In the gearbox that twists a robot's forearm, this wheel takes the drive from a small pinion and turns the shaft it sits on.

- Mating pinion: module 2, 18 teeth, 20° pressure angle, shifted +0.4, 20 wide, centre distance 114.
- Shaft seat: 45.07 diameter, 20 long, with a key 8 wide that stands 3 proud.
- One side bears on the end of a coarser pinion on the same shaft, 74 over its tips and 56 at its roots. The large gear which that pinion drives reaches behind the wheel, its face 1 short of the pinion's end.
- On the other side a bearing 47 across follows, in a 55 bore of the gearbox cover, whose face lies level with the end of the shaft's seat. The teeth must rub on neither the large gear nor the cover.
- Play between the new gears: 0.12 mm, shared equally; it is closed later by moving the shafts.
- Torque 365 N m, 913 at peak, at up to 128 rpm in oil.
- 1,500 a year.

The pinion and the centre distance fix the teeth: 2 × 114 / 2 − 18 = 96, shifted −0.4, with a tip diameter of 194.4 mm. Each tooth is cut 0.06 mm thin, this wheel's half of the play. The shafts can be adjusted, so the flanks stay as hobbed and hardened, and only the bore is ground.

The blank is a plain turned disc in 16MnCr5. Its toothed part is 18 mm wide, and a hub 53 mm across stands 1 mm proud on each side. The hub rests inside the root circle of the coarse pinion and keeps the teeth 2 mm off the large gear and 1 mm off the cover.

The 45 mm bore grips its shaft with 0.07 mm of interference. Over 20 mm of length that passes about 1,000 N m at a friction of 0.12, a little above the peak, so a broached keyway, 8 wide and 3.3 deep, backs it up.

Left whole, the hub would be only 0.7 mm thick over the keyway, and the keyway's corners would break through its bevelled rim; once hardened, such slivers can chip into the oil. They are milled away before hardening, 8 mm wide and 1 mm deep on each side, so that the keyway runs out through the hub.

The model, in CadQuery:

```python
"""Axis 4 slow wheel."""

import math
import cadquery as cq

MODULE, TEETH, SHIFT, THIN = 2, 96, -0.4, 0.06
WHEEL_HUB, KEY = 20, (8, 7, 18)  # key to DIN 6885
KEYWAY_DEEP = 3.3
WHEEL_TEETH = (1, WHEEL_HUB - 1)
EDGE = 0.5

d = 45
tip = MODULE * (TEETH + 2 + 2 * SHIFT) / 2


def polar(radius, angle):
    return radius * math.cos(math.radians(angle)), radius * math.sin(math.radians(angle))


def tooth_gaps(start, end):
    """The ring outside the teeth that a 20 degree hob generates; a gap lies on +x."""
    m, pressure = MODULE, math.radians(20)
    pitch, nose = m * TEETH / 2, 0.2 * m
    half = math.pi * m / 4 + THIN / 2 - SHIFT * m * math.tan(pressure)  # of the hob's tooth, on the pitch line
    deep = (1.25 - SHIFT) * m - nose
    flat = half - deep * math.tan(pressure) - nose / math.cos(pressure)

    def touched(reach, lean, roll):
        x, y = pitch - reach * math.cos(lean), reach * math.sin(lean)
        return math.hypot(x, y), math.degrees(math.atan2(y, x) + roll / pitch)

    action = math.pi / 2 - pressure
    root = [
        touched(deep / math.cos(lean) + nose, lean, flat - deep * math.tan(lean))
        for lean in (0, 0.7 * action, action)
    ]
    first = deep / math.cos(action) + nose
    last = pitch * math.cos(action) - math.sqrt((tip + 0.2) ** 2 - (pitch * math.sin(action)) ** 2)
    flank = [
        touched(reach, action, half - reach / math.sin(action))
        for reach in (first, (first + last) / 2, last)
    ]

    step = 360 / TEETH
    ring = cq.Workplane("XY", origin=(0, 0, start)).circle(pitch + 4 * m)
    for k in range(TEETH):
        r0, r1, r2, f1, f2 = [
            [polar(r, k * step + side * a) for side in (-1, 1)]
            for r, a in (*root, *flank[1:])
        ]
        ring = ring.lineTo(*f2[0]) if k else ring.moveTo(*f2[0])
        ring = (
            ring.threePointArc(f1[0], r2[0])
            .threePointArc(r1[0], r0[0])
            .lineTo(*r0[1])
            .threePointArc(r1[1], r2[1])
            .threePointArc(f1[1], f2[1])
        )
    return ring.close().extrude(end - start)


def slot(length, start, end):
    """A slot as wide as the key, from the axis out along +x."""
    return cq.Workplane("XY", origin=(0, 0, start)).box(
        length, KEY[0], end - start, centered=(False, True, False)
    )


hub, bore = (d + 8) / 2, d / 2
low, high = WHEEL_TEETH

blank = (
    cq.Workplane("XZ")
    .polyline([
        (hub - EDGE, 0),
        (hub, EDGE),
        (hub, low),
        (tip - EDGE, low),
        (tip, low + EDGE),
        (tip, high - EDGE),
        (tip - EDGE, high),
        (hub, high),
        (hub, WHEEL_HUB - EDGE),
        (hub - EDGE, WHEEL_HUB),
        (bore + EDGE, WHEEL_HUB),
        (bore, WHEEL_HUB - EDGE),
        (bore, EDGE),
        (bore + EDGE, 0),
    ])
    .close()
    .revolve(360, (0, 0, 0), (0, 1, 0))
)

top = d / 2 + KEYWAY_DEEP
result = blank.cut(tooth_gaps(low, high)).cut(slot(top, 0, WHEEL_HUB))

# On each side the keyway runs out through the hub, which would be a sliver over it; milled before hardening
beyond = d / 2 + 5
result = result.cut(slot(beyond, 0, low)).cut(slot(beyond, high, WHEEL_HUB))
```
